A white camera head needs a dark trim pad on its left and right sides, 200 pads a year. The pad is bonded to the head's curved side and carries nothing. It only rides along as the head pans and tilts at 60°/s, indoors.

Take the head's front, at mid-height and mid-width, as datum (mm). Within 31 of mid-height, the head is the same above and below; lower down, an ear swells out of each side toward the neck. The head's rounded-rectangle sections blend smoothly:

| Behind front | Half width | Half height | Corner radius |
|---|---|---|---|
| 35 | 102 | 47.5 | 42 |
| 60 | 102 | 47.5 | 40 |
| 83 | 101 | 46.5 | 38 |
| 98 | 98 | 43.5 | 35 |
| 107 | 92 | 38 | 30 |

Two screws on each side, 15 behind the front and 21 above and below mid-height, must stay within reach of a driver.

Since the pad bears no load, its fit to the curved side is what matters. I take the head's own surface, moved out by 0.15 mm, as the inner face. That leaves an even gap for adhesive. The outer face is the same surface moved out by 4 mm, so the pad follows the head's curve. Measured sideways, it is 3.85 mm thick at mid-height and about 4.6 mm at its upper and lower edges, where the side curves away.

The outline is 52 long and 62 high with 12 mm corners. It starts 49 behind the front, well clear of the screws at 15.

The outline is centred on mid-height, and the head is symmetrical there. One shape therefore fits both sides when turned over, and there is no left and right to stock.

Powder-printed PA12, painted black, makes the double curve without a tool, which 200 small pads a year would hardly repay.

The part in CadQuery (millimetres):

```python
"""Head cap. The left one; turned half round about the line x = 0, z = 1303, it fits the right side.

x points to the head's left, y to its back and z up. The head's front is at y = -195, its mid-width at x = 0 and its mid-height at z = 1303.
"""

import math
import cadquery as cq

HEAD_Z = 1303


def oblong(y, w, h, r):
    """A rounded outline across the head at y, from its half width, half height and corner radius."""
    m = r * (1 - math.sqrt(0.5))
    return (
        cq.Workplane("XZ", origin=(0, y, HEAD_Z))
        .moveTo(-w, r - h)
        .threePointArc((m - w, m - h), (r - w, -h))
        .lineTo(w - r, -h)
        .threePointArc((w - m, m - h), (w, r - h))
        .lineTo(w, h - r)
        .threePointArc((w - m, h - m), (w - r, h))
        .lineTo(r - w, h)
        .threePointArc((m - w, h - m), (-w, h - r))
        .close()
        .val()
    )


HEAD_ROWS = [(-195, 93, 39, 38), (-190, 97.5, 43.5, 41), (-180, 100.5, 46.5, 43), (-160, 102, 47.5, 42), (-135, 102, 47.5, 40), (-112, 101, 46.5, 38), (-97, 98, 43.5, 35), (-88, 92, 38, 30), (-84, 82, 29, 22)]  # y, half width, half height, corner


def head_skin(inset):
    """The head's solid shape; a negative inset makes it larger."""
    last = len(HEAD_ROWS) - 1
    rows = [(y - inset * (k == last), w - inset, h - inset, r - inset) for k, (y, w, h, r) in enumerate(HEAD_ROWS)]
    return cq.Workplane(obj=cq.Solid.makeLoft([oblong(*row) for row in rows]))


result = (
    cq.Workplane("YZ", origin=(60, -120, HEAD_Z))
    .rect(52, 62)
    .extrude(60)
    .edges("|X")
    .fillet(12)
    .intersect(head_skin(-4))
    .cut(head_skin(-0.15))
)
```
